We need the fingers of a two-finger parallel gripper; 400 a year. Each hangs on two parallel links, which keep it upright as it moves in and out.

Origin on the inner link's pin axis, y toward the tip, x away from the object. The outer link's axis is at (10, -1.5). Both links are 10 mm thick and 6.4 mm wide with round ends, and have 3.05 mm running holes for 3 mm pins, 18 mm long. They swing up to 33° either way.

A rubber pad, 18 mm wide, 21 mm long and 1.5 mm thick, is bonded to the gripping side. Its surface must lie at x = -5 and its far end at y = 28, where the finger should end too. The finger has to slip in beside objects standing close together.

The pad presses with up to 143 N, at worst at its tip.

The links turn on the pins, so the finger must grip them. Its two holes are reamed to 2.98 mm through the full 18 mm width.

A slot 10.2 mm wide takes both links between cheeks of 3.9 mm. It ends at y = 4, which leaves 0.8 mm round the inner link's end. Above it the finger narrows to a solid blade, 7.5 mm thick at the tip, to fit between objects. Its flat face at x = -3.5 takes the pad.

With 143 N at the tip, the blade is stressed most at y = 12.5, near the top of the fillet at its root. It carries 143 × 15.5 = 2,220 N mm there and is about 8.5 mm thick: 6 × 2,220 / (18 × 8.5²) = 10 MPa. The pins work harder, since 28 mm of lever against about 9 mm between the links gives some 430 N on the outer pin and 520 N on the inner one. I therefore mill the finger from 7075-T6, which keeps press-fitted holes tight. It is tumbled and anodised, so no sharp edge touches the goods.

CAD program (FreeCAD, mm):

```python
"""Finger."""

import FreeCAD as App
import Part
from FreeCAD import Vector

LINK_OFFSET = (10, -1.5)
LINK_T = 10
PIN_SEAT = 2.98  # an undersize reamer's hole grips a dowel pin
FINGER_LENGTH = 28
FINGER_W = 18
FINGER_FACE = 3.5


def prism(points, z, height):
    """A prism through corners (u, v) or (u, v, radius)."""
    corners = [Vector(p[0], p[1], z) for p in points]
    solid = Part.Face(Part.makePolygon(corners + corners[:1])).extrude(Vector(0, 0, height))
    for u, v, radius in (p for p in points if len(p) == 3):
        middle = Vector(u, v, z + height / 2)
        edges = [e for e in solid.Edges if e.CenterOfMass.distanceToPoint(middle) < 1e-4]
        solid = solid.makeFillet(radius, edges)
    return solid


def drilled(places, d, depth):
    """Round holes down from each place."""
    return [Part.makeCylinder(d / 2, depth, place, Vector(0, 0, -1)) for place in places]


x, y = LINK_OFFSET
finger = prism([(-FINGER_FACE, -4, 3), (x + 4, y - 4.5, 4), (x + 4, 6, 4), (5, 10, 6), (4, FINGER_LENGTH, 2), (-FINGER_FACE, FINGER_LENGTH)], -FINGER_W / 2, FINGER_W)
finger = finger.cut(Part.makeBox(40, 20, LINK_T + 0.2, Vector(-15, -16, -LINK_T / 2 - 0.1)))
finger = finger.cut(drilled([Vector(0, 0, FINGER_W / 2), Vector(x, y, FINGER_W / 2)], PIN_SEAT, FINGER_W))

result = finger
Part.show(result)
```
